The nose of a small quadcopter hits things first, and its floor plate needs protection there. Taking x from the craft's centre and height from the ground, the plate lies between 4 and 6 mm, is 30.8 mm wide and ends at x -60.8 in a shallow curve. M3 screws with 6.9 mm flanges enter from below at x -53.6, y ±12.1 and pull two posts down on the plate; they must stay tight for the life of the frame and their heads mustn't touch flat ground. Nothing may rise above the plate, or the camera sees it. Expect knocks, scraping and landings. We'll need 1,000 a year, all fitting alike.

TPU takes knocks and scraping, and moulding makes the seat repeat from piece to piece. A lip about 2.8 mm thick stands in front of the plate's edge and ends level with its top at 6 mm. Below it a skid fills the 4 mm to the ground.

Behind the skid the piece thins to 1.7 mm ears, which leaves 2.3 mm for the screw heads. Screws clamped on soft plastic would slacken as it creeps. The ear holes are therefore 4.4 mm, a tight fit for 4.5 mm metal sleeves 1.5 mm long. The flanges squeeze the ears by 0.2 mm and then stop on metal. The outer faces of skid and lip have 1 degree of draft, both ways from the plate's seat, so the mould parts there. Their back faces are straight, but only 2.3 and 2 mm high, and TPU gives enough to leave the mould. The lower side edges are rounded to 3.6 mm.

The model, in FreeCAD:

```python
"""Bumper. Drawn where it stands on the frame."""

import math
import FreeCAD as App
import Part
from FreeCAD import Vector

DRAFT = 1  # degrees, on the moulded pieces
SLOPE = math.tan(math.radians(DRAFT))
MAIN_T = 2
LOWER_Z = 4
ARM_Z = LOWER_Z + MAIN_T
NOSE_X, CAGE_X, STANDOFF_Y = -53.6, -24.1, 12.1
NOSE_HOLES = [(NOSE_X, -STANDOFF_Y), (NOSE_X, STANDOFF_Y)]
BODY_HALF, NOSE_HALF = 15.7, 15.4
LOWER_NOSE = [(-61.7, 0, 45), (-58.6, NOSE_HALF, 4)]
BUMPER_OUTLINE = [(-64.4, 0, 35), (-62.4, 10.5, 8), (-58.2, BODY_HALF, 4.5), (-49.8, BODY_HALF, 3.5), (-49.8, 8.3, 3.5), (-55, 6.5, 4)]
BUMPER_LIP_HALF, BUMPER_GAP, BUMPER_SIDE_R = 14.2, 0.15, 3.6
BUMPER_EDGE_R = 0.5
LIMITER_D, LIMITER_L = 4.5, 1.5
BUMPER_EAR_T, BUMPER_SKID_X, BUMPER_HOLE_D = LIMITER_L + 0.2, -57.5, LIMITER_D - 0.1


def other_side(corners):
    return [(x, -y, r) for x, y, r in corners]


def both_halves(half):
    return half + other_side([c for c in reversed(half) if c[1]])


def outline(corners, z, inset=0):
    """A wire at height z through clockwise corners (x, y, radius), moved inwards by inset."""
    points = [Vector(x, y, z) for x, y, r in corners]
    bends = []
    for i, (x, y, r) in enumerate(corners):
        corner = points[i]
        if not r:
            bends.append([corner])
            continue
        to_last = (points[i - 1] - corner).normalize()
        to_next = (points[(i + 1) % len(points)] - corner).normalize()
        half_angle = to_last.getAngle(to_next) / 2
        inward = (to_last + to_next).normalize()
        centre = corner + inward * (r / math.sin(half_angle))
        reach = r / math.tan(half_angle)
        # outer corners get tighter with the inset, inner corners wider
        new_r = r - inset if to_last.cross(to_next).z > 0 else r + inset
        arc = [corner + to_last * reach, centre - inward * r, corner + to_next * reach]
        bends.append([centre + (p - centre) * (new_r / r) for p in arc])
    edges = []
    for i, bend in enumerate(bends):
        if len(bend) == 3:
            edges.append(Part.Arc(*bend).toShape())
        edges.append(Part.LineSegment(bend[-1], bends[(i + 1) % len(bends)][0]).toShape())
    return Part.Wire(edges)


# skid and lip, drafted both ways from the lower plate's seat
sections = [outline(both_halves(BUMPER_OUTLINE), z, abs(z - LOWER_Z) * SLOPE) for z in (0, LOWER_Z, ARM_Z)]
bumper = Part.makeLoft(sections, True, True)
bumper = bumper.makeFillet(BUMPER_EDGE_R, [e for e in bumper.Edges if e.CenterOfMass.z > ARM_Z - 0.01])

# the skid rounds up at both sides
length, width = -2 * NOSE_X, 2 * BODY_HALF + 0.2
sides = Part.makeBox(length, width, 2 * ARM_Z, Vector(-length, -width / 2, 0))
sides = sides.makeFillet(BUMPER_SIDE_R, [e for e in sides.Edges if abs(e.Length - length) < 0.001])
bumper = bumper.common(sides).removeSplitter()

# the seat for the lower plate's nose
nose = both_halves([(x - BUMPER_GAP, y, r) for x, y, r in LOWER_NOSE] + [(CAGE_X, NOSE_HALF, 0)])
seat = Part.Face(outline(nose, LOWER_Z)).extrude(Vector(0, 0, MAIN_T))
lip_ends = [
    Part.makeBox(2 * BODY_HALF, BODY_HALF, MAIN_T, Vector(NOSE_X - BODY_HALF, y, LOWER_Z))
    for y in (-BUMPER_LIP_HALF - BODY_HALF, BUMPER_LIP_HALF)
]
seat = seat.fuse(lip_ends).removeSplitter()
bumper = bumper.cut(seat).removeSplitter()

# room for the screw heads
room = Part.makeBox(BODY_HALF, 3 * BODY_HALF, LOWER_Z - BUMPER_EAR_T, Vector(BUMPER_SKID_X, -1.5 * BODY_HALF, 0))
bumper = bumper.cut(room)
for x, y in NOSE_HOLES:
    bumper = bumper.cut(Part.makeCylinder(BUMPER_HOLE_D / 2, ARM_Z, Vector(x, y, 0)))

result = bumper.removeSplitter()
Part.show(result)
```
